We need the front panel for the racking controls at the foot of a switchgear cradle. It shows through the compartment's door. It screws to a steel apron, 376 wide and 45.5 high, with M5 at (x,z) = (−136,26) and (136,17); x is from the middle, z from the apron's foot.

All controls lie at z 22. Distances are forward of the apron:
- stowed crank's grip: 19 mm thick, x −100.5, ends at 47
- position dial: 22.4 mm, x −45, back at 35.2, with a 10.6 mm hub behind
- racking screw: 16 mm, x 0, ends at 32
- padlock slide: 5 wide, 31 high, x 30, ends at 42
- release button: 12 mm, x 98.5, face at 36, pressed in by 8

Fingers must get hold of the crank and slide. Mark three dial positions, at 128°, 180° and 232°, counted anticlockwise from the right as seen from the front. Keep places for two key locks, x 53.5 and 76. Hand forces only; up to 40 °C; must not feed a fire. 20,000 a year.

Five controls end at five different depths, so the panel is a shell with a well or opening for each. Injection moulding forms all of them at once, and PC-ABS V0 is tough and puts itself out. Outer walls are 2.5 mm.

A base 295 × 45 stands 30 mm off the apron, and a pad 249 wide brings the face to 40. Round the crank and the slide the face is scooped 4 mm deep, so the crank's grip stands 47 − 36 = 11 mm proud for the fingers.

The release button sits 4 mm behind the face, where a passing knock won't press it. Its well is 21 wide and 13 deep, since the pressed face ends 12 behind the front. The racking screw's well, 8 deep, ends level with the screw.

The two fixing screws lie in deep wells beside the pad, with only 2.5 mm of plastic under their heads, so short screws reach the apron. The dial's marks are sunk 0.4 mm, 14 mm from its centre.

CAD program (build123d, mm):

```python
"""Fascia. y = 0 is the apron's front face and y runs to the rear, so distances forward of the apron are negative."""

from math import acos, atan2, cos, degrees, dist, radians, sin
from build123d import *

ADD, CUT = Mode.ADD, Mode.SUBTRACT
SIDES = (-1, 1)
RIGHT = (1, 0, 0)
REAR = (0, 1, 0)
UP = (0, 0, 1)
DRAFT = 0.6


def polar(centre, radius, angle):
    return centre[0] + radius * cos(radians(angle)), centre[1] + radius * sin(radians(angle))


def bearing(start, end):
    return degrees(atan2(end[1] - start[1], end[0] - start[0]))


DRIVE_Z = 22
FASCIA_HALF, FASCIA_TOP, FASCIA_Y, FASCIA_WALL, PAD_HALF, PAD_Y = 147.5, 45, -30, 2.5, 124, -40
FASCIA_SCREWS = [(-136, 26), (136, 17)]
CRANK_X, DIAL_X, PADLOCK_X, KEY_LOCKS_X, RELEASE_X = -100.5, -45, 30, (53.5, 76), 98.5
DIAL_STEP = 52


def outline(*corners):
    """A polygon; a corner's third number is its radius."""
    with BuildSketch() as sketch:
        Polygon(*[c[:2] for c in corners], align=None)
        for radius in sorted({c[2] for c in corners if len(c) > 2}):
            fillet([v for v in sketch.vertices() if any(c[2:] == (radius,) and dist(c[:2], (v.X, v.Y)) < 1e-6 for c in corners)], radius)
    return sketch.sketch


def rect(u0, u1, v0, v1, radius=0):
    return pad(((u0 + u1) / 2, (v0 + v1) / 2), abs(u1 - u0), abs(v1 - v0), radius)


def pad(centre, width, height, radius=0, lean=0):
    with BuildSketch() as sketch:
        with Locations(centre):
            RectangleRounded(width, height, radius, lean) if radius else Rectangle(width, height, lean)
    return sketch.sketch


def disc(centre, diameter):
    with BuildSketch() as sketch:
        with Locations(centre):
            Circle(diameter / 2)
    return sketch.sketch


def arm(a, width_a, b, width_b=None):
    """Two round ends and their tangents: a link, a lever or a slot."""
    ra, rb, way = width_a / 2, (width_b or width_a) / 2, bearing(a, b)
    side = degrees(acos((ra - rb) / dist(a, b)))
    with BuildSketch() as sketch:
        with BuildLine():
            ThreePointArc(polar(a, ra, way + side), polar(a, ra, way + 180), polar(a, ra, way - side))
            ThreePointArc(polar(b, rb, way - side), polar(b, rb, way), polar(b, rb, way + side))
            for s in SIDES:
                Line(polar(a, ra, way + s * side), polar(b, rb, way + s * side))
        make_face()
    return sketch.sketch


def prism(sketches, axis, start, end, mode=ADD, draft=0, blend=0):
    """Extrudes a sketch, or a list of them, along an axis; with draft it narrows toward the end, and blend rounds that end's edges.
    Across X a sketch is (y, z), across Y (x, z), across Z (x, y)."""
    plane = {"X": Plane.YZ, "Y": Plane.XZ, "Z": Plane.XY}[axis].offset(-start if axis == "Y" else start)
    way = Vector({"X": RIGHT, "Y": REAR, "Z": UP}[axis]) * (end - start)
    solids = [Solid.extrude(plane * sketch.face(), way) for sketch in (sketches if isinstance(sketches, list) else [sketches])]
    if draft:
        neutral = Plane(plane.origin, z_dir=way)
        solids = [s.draft([f for f in s.faces() if abs(f.normal_at().dot(neutral.z_dir)) < 0.5], neutral, draft) for s in solids]
    if blend:
        solids = [s.fillet(blend, s.faces().sort_by(Axis(plane.origin, way))[-1].edges()) for s in solids]
    add(solids, mode=mode)


def drafted(sketches, axis, start, end, mode=ADD, blend=0):
    prism(sketches, axis, start, end, mode, DRAFT, blend)


def holes(centres, diameter, axis, start, end):
    prism([disc(centre, diameter) for centre in centres], axis, start, end, CUT)


def inside_corners(builder, edges=None):
    """The sharp inside corners among these edges, or among the upright edges of a flat piece."""
    corners, faces = [], [(face, set(face.edges())) for face in builder.faces()]
    for edge in edges or builder.edges().filter_by(Axis.Z):
        normals = [face.normal_at(edge @ 0.5) for face, rim in faces if edge in rim]
        if len(normals) == 2 and normals[0].dot(normals[1]) < 0.95 and builder.part.is_inside(edge @ 0.5 + (normals[0] - normals[1]) * 0.05):
            corners.append(edge)
    return corners


def blend_roots(builder, radius):
    """Rounds all the inside corners that the piece has so far."""
    fillet(inside_corners(builder, builder.edges()), radius)


wall = FASCIA_WALL
scoops = [(-122, -76.5), (17.5, 43)]
wells = [*[(disc((x, DRIVE_Z), diameter), disc((x, DRIVE_Z), diameter + 3.2), depth) for x, diameter, depth in ((0, 18, 8), (RELEASE_X, 21, 13))],
         *[(arm((x, DRIVE_Z - 3), 15, (x, DRIVE_Z + 3)), arm((x, DRIVE_Z - 3), 18.2, (x, DRIVE_Z + 3)), 16) for x in KEY_LOCKS_X]]

def base(inset, *radius):
    x, top = FASCIA_HALF - inset, FASCIA_TOP - inset
    return outline(*[(*corner, *radius) for corner in ((-x, inset), (x, inset), (x, top - 4), (x - 4, top), (4 - x, top), (-x, top - 4))])

with BuildPart() as part:
    drafted(base(0), "Y", 0, FASCIA_Y)
    fillet(part.faces().sort_by(Axis.Y)[0].edges(), 0.8)
    prism(rect(-PAD_HALF - 0.5, PAD_HALF + 0.5, 3, 41, 1.5), "Y", FASCIA_Y, PAD_Y, draft=3)
    blend_roots(part, 0.8)
    drafted(base(wall, 1.5), "Y", 0, FASCIA_Y + wall, CUT, blend=1)
    with BuildPart(mode=CUT):
        drafted(rect(wall - PAD_HALF, PAD_HALF - wall, 6, 38, 1.5), "Y", FASCIA_Y + wall, PAD_Y + wall, blend=1)
        for x0, x1 in scoops:
            prism(disc((PAD_Y - 32, DRIVE_Z), 72 + 2 * wall), "X", x0 - 2, x1 + 2, CUT)
    for x0, x1 in scoops:
        prism(disc((PAD_Y - 32, DRIVE_Z), 72), "X", x0, x1, CUT)
    drafted(disc((DIAL_X, DRIVE_Z), 27), "Y", PAD_Y + 1, PAD_Y + 7)
    drafted(disc((DIAL_X, DRIVE_Z), 23), "Y", PAD_Y, PAD_Y + 5, CUT)
    drafted(pad((RELEASE_X - 13, DRIVE_Z), 5, 7), "Y", PAD_Y + 1, PAD_Y + 15)
    for well, boss, depth in wells:
        drafted(boss, "Y", PAD_Y + 1, PAD_Y + depth + 2)
        drafted(well, "Y", PAD_Y, PAD_Y + depth, CUT, blend=0.6)
    for s, (x, z), diameter in zip(SIDES, FASCIA_SCREWS, (14, 11.5)):
        drafted([disc((x, z), diameter + 3.2), rect(x, s * (FASCIA_HALF - 1), z - diameter / 2, z + diameter / 2)], "Y", FASCIA_Y + 1, 0)
        drafted(disc((x, z), diameter), "Y", FASCIA_Y, -wall, CUT, blend=0.6)
    holes(FASCIA_SCREWS, 5.5, "Y", -wall, 0)
    for x, diameter in ((CRANK_X, 19.5), (DIAL_X, 12.5), (0, 16.4), (RELEASE_X, 12.5), *[(x, 4) for x in KEY_LOCKS_X]):
        holes([(x, DRIVE_Z)], diameter, "Y", PAD_Y, -15)
    drafted(pad((PADLOCK_X, DRIVE_Z), 5.8, 32), "Y", PAD_Y, FASCIA_Y, CUT)
    locks = (sum(KEY_LOCKS_X) / 2, DRIVE_Z)
    prism(pad(locks, 41.5, 33) - pad(locks, 39.9, 31.4), "Y", PAD_Y, PAD_Y + 0.5, CUT)  # the seam round the key locks' panel
    for k in (-1, 0, 1):  # the dial's marks: connected, test, disconnected
        prism(pad(polar((DIAL_X, DRIVE_Z), 14, 180 + k * DIAL_STEP), 2.6, 2.6, lean=k * DIAL_STEP), "Y", PAD_Y, PAD_Y + 0.4, CUT)

result = part.part
```
